Inside a transformer coil, a winding of 9 × 2.8 mm aluminium strip goes over a rectangular insulating tube. At front and rear it must stand 10 mm off the tube, to leave an air duct; along the sides it lies directly on it. Design the spacer for the corners, where the strip's pull is greatest.

Datum: the line where the planes of the tube's face and side would meet. The tube's corner has a 5 mm outside radius, and the winding turns the corner on a 5 mm inside radius. The duct is 76 mm wide, with one spacer at each end, and air must still rise through it. The tube is 226 mm long.

The strip pulls inward and round the corner, so the spacer must neither tip nor slide. The hot spot reaches 220 °C. Twelve a unit, 4,800 a year.

A round rod in this corner would roll under the pull of the strip. The spacer needs a flat seat and something to hook on.

The profile therefore sits flat on the tube's face over a width of 15 mm and wraps round the 5 mm corner, ending 2 mm below the plane of that face. The seat resists tipping, and the hook stops it sliding into the duct. Outside, it stands 10 mm high and has the 5 mm radius that the strip must follow.

From 7 mm inside the coil's side, the back slopes down to 1 mm at the heel, 20 mm in. Air can flow above the slope, and 36 mm of the duct between the two spacers stays fully open. Heel and toe keep 1 mm of thickness, so they do not end in feather edges.

The section is constant, and a year takes 4,800 × 0.226 = 1,085 m. That suits class 220 glass polyester, pultruded to this profile and sawn to 226 mm.

The part in OpenSCAD (millimetres):

```openscad
// Inner corner rod.

$fn = 96;

WINDOW_H = 250;
BLOCK_T = 12;
COIL_H = WINDOW_H - 2 * BLOCK_T;
TUBE_T = 2;
DUCT = 10;  // at front and rear only; in the windows the layers lie on each other

// the profile at the corners of the inner duct: its seat, its crown, and what is left at heel and toe
INNER_ROD_W = 20;
INNER_ROD_TOP = 7;
INNER_ROD_LAND = 1;

// corner radius of the tube, inside and outside
TUBE_IN_R = 3;
TUBE_OUT_R = TUBE_IN_R + TUBE_T;

// Points on an arc about c, from angle a to angle b.
function arc(c, r, a, b) =
    let (n = ceil($fn * abs(b - a) / 360))
    [for (i = [0 : n]) let (t = a + (b - a) * i / n) c + r * [cos(t), sin(t)]];

// A pultruded corner profile: it sits flat on the tube and hooks over its corner,
// so that the pull of the turns neither tips nor shifts it.
//
// Origin where the planes of the tube's face and side meet; the duct lies toward -x.
module inner_corner_rod() {
    r = TUBE_OUT_R;
    land = INNER_ROD_LAND;
    toe = sqrt(pow(r, 2) - pow(r - land, 2)) - r;

    linear_extrude(height = COIL_H, center = true)
        polygon(concat(
            [[-INNER_ROD_TOP, DUCT], [-INNER_ROD_W, land], [-INNER_ROD_W, 0]],
            arc([-r, -r], r, 90, acos((r - land) / r)),  // over the tube's corner
            [[0, toe]],
            arc([-r, DUCT - r], r, 0, 90)                // under the turns
        ));
}

inner_corner_rod();
```
